The cap closes the top of a drone motor's turning bell. It links the magnet ring to the shaft and the propeller. Heights are from the motor's mounting face.

- Steel ring: 62 mm outside, 58 mm bore, top face at 41 mm, with a socket 60.4 mm across and 4 mm deep. It is bonded on.
- Fourteen magnets, 8 mm wide and 2.5 mm thick, bonded in the ring with their tops at 36 mm. They need even spacing.
- Shaft: 8.03 mm, pressed in from below, with a collar face at 48.5 mm. It carries the lift.
- Propeller seat at 58 mm. Three 4 mm dowels on a 17 mm circle stand 5 mm proud and drive it.
- The fixed core and coils, 52 mm across, reach up to 40 mm.
- Torque 3.1 N m, up to 10,200 rpm.
- Hot air must escape upward. Used outdoors.
- 1,800 a year.

Bore, ring seat and propeller seat must run true to one another, so the cap is turned from 6061, then spoked, reamed and notched on a mill, and anodised.

A spigot of 60.35 mm enters the ring's socket with room for adhesive. Below it hangs a thin comb with fourteen notches, 8.1 mm wide, whose tops lie at 36 mm. Each magnet is pushed home in its notch, which sets its spacing and height without a jig.

Twelve spokes, 2.2 mm wide, join the rim to a 26 mm boss and leave the top open for air. They carry torque but not lift. At the rim each takes 3.1 N m / 12 / 27.5 mm = 9.4 N. Even as a free cantilever it sees under 30 MPa. The spokes rise toward the boss, and their undersides stay at least 2.5 mm above the coils.

The boss gives the shaft about 7.6 mm of press length. Its dowel holes are 3.97 mm for a press fit, with 2.5 mm of metal on either side.

The part in CadQuery (millimetres):

```python
"""Bell cap. The notches of its comb set each magnet's place and height. The bonded bell is balanced to G6.3 with putty"""

import math
import cadquery as cq

MOTOR_D, MOTOR_H = 62, 58
BEARING_BORE = 8
BEARING_W = 6
BEARING_Z = (7, 39)
STATOR_Z = 16
STATOR_H = 20
POLES = 14
MAGNET_W = 8
GLUE = 0.05
RING_Z, RING_BORE, SOCKET_D, SOCKET_L = (15, 41), 58, 60.4, 4
COMB_L, COMB_PLAY = 3, 0.1
RIM_TOP, RIM_BORE, BOSS_D, BOSS_FOOT = 45, 55.5, 26, 54
SPOKES, SPOKE_W, VENT_D, VENT_R = 12, 2.2, (28, 55), 1.6
COLLAR_T = 1.1
SPRING_FITTED = 2.4
DOWEL_HOLE = 3.97
DOWEL_CIRCLE = 17
LEAD_IN = 0.4
TUBE_TOP = BEARING_Z[1] + BEARING_W
MAGNET_TOP = STATOR_Z + STATOR_H
COLLAR_Z = TUBE_TOP + SPRING_FITTED
CAP_UNDER = COLLAR_Z + COLLAR_T
BLADES = 3


def polar(angle, along, across=0):
    """The point that lies along a ray at that angle, and across it to the left."""
    c, s = math.cos(math.radians(angle)), math.sin(math.radians(angle))
    return along * c - across * s, along * s + across * c


def half_section(points):
    """A profile of (radius, z) points, ready to revolve about Z."""
    return cq.Workplane("XZ").polyline(points).close()


def spoked(bore, rim, count, width, radius, turn=0):
    """The windows between the spokes of a wheel."""
    return (
        cq.Sketch()
        .circle(rim / 2)
        .circle(bore / 2, mode="s")
        .parray(rim / 4, turn, 360, count)
        .rect(rim * 0.6, width, mode="s")
        .reset()
        .vertices()
        .fillet(radius)
        .reset()
    )


def cap_profile():
    bore, spigot, step, c = BEARING_BORE / 2, (SOCKET_D - GLUE) / 2, RING_Z[1] - SOCKET_L + 0.3, LEAD_IN
    comb, foot = (RING_BORE - COMB_PLAY) / 2, MAGNET_TOP - COMB_L
    top = [(bore + c, MOTOR_H), (BOSS_D / 2 - c, MOTOR_H), (BOSS_D / 2, MOTOR_H - c), (BOSS_D / 2, BOSS_FOOT), (MOTOR_D / 2 - 3, RIM_TOP + 1.5), (MOTOR_D / 2, RIM_TOP - 1)]
    side = [(MOTOR_D / 2, RING_Z[1]), (spigot, RING_Z[1]), (spigot, step + c), (spigot - c, step), (comb, step), (comb, foot + c), (comb - c, foot)]
    under = [(RIM_BORE / 2, foot), (RIM_BORE / 2, RIM_TOP - 2.5), (BOSS_D / 2, CAP_UNDER), (bore + c, CAP_UNDER), (bore, CAP_UNDER + c), (bore, MOTOR_H - c)]
    return top, side, under


def cap_vents():
    return spoked(*VENT_D, SPOKES, SPOKE_W, VENT_R)


def dowel_places():
    return [polar(360 / BLADES * (k + 0.5), DOWEL_CIRCLE / 2) for k in range(BLADES)]


vents = cq.Workplane("XY").placeSketch(cap_vents()).extrude(MOTOR_H)
notches = (
    cq.Workplane("XY", origin=(0, 0, MAGNET_TOP - COMB_L))
    .polarArray(RIM_BORE / 2, 0, 360, POLES)
    .rect(MAGNET_W, MAGNET_W + COMB_PLAY)
    .extrude(COMB_L)
)
dowels = cq.Workplane("XY").pushPoints(dowel_places()).circle(DOWEL_HOLE / 2).extrude(MOTOR_H)

result = (
    half_section(sum(cap_profile(), []))
    .revolve(360, (0, 0, 0), (0, 1, 0))
    .cut(vents)
    .cut(notches)
    .cut(dowels)
)
```
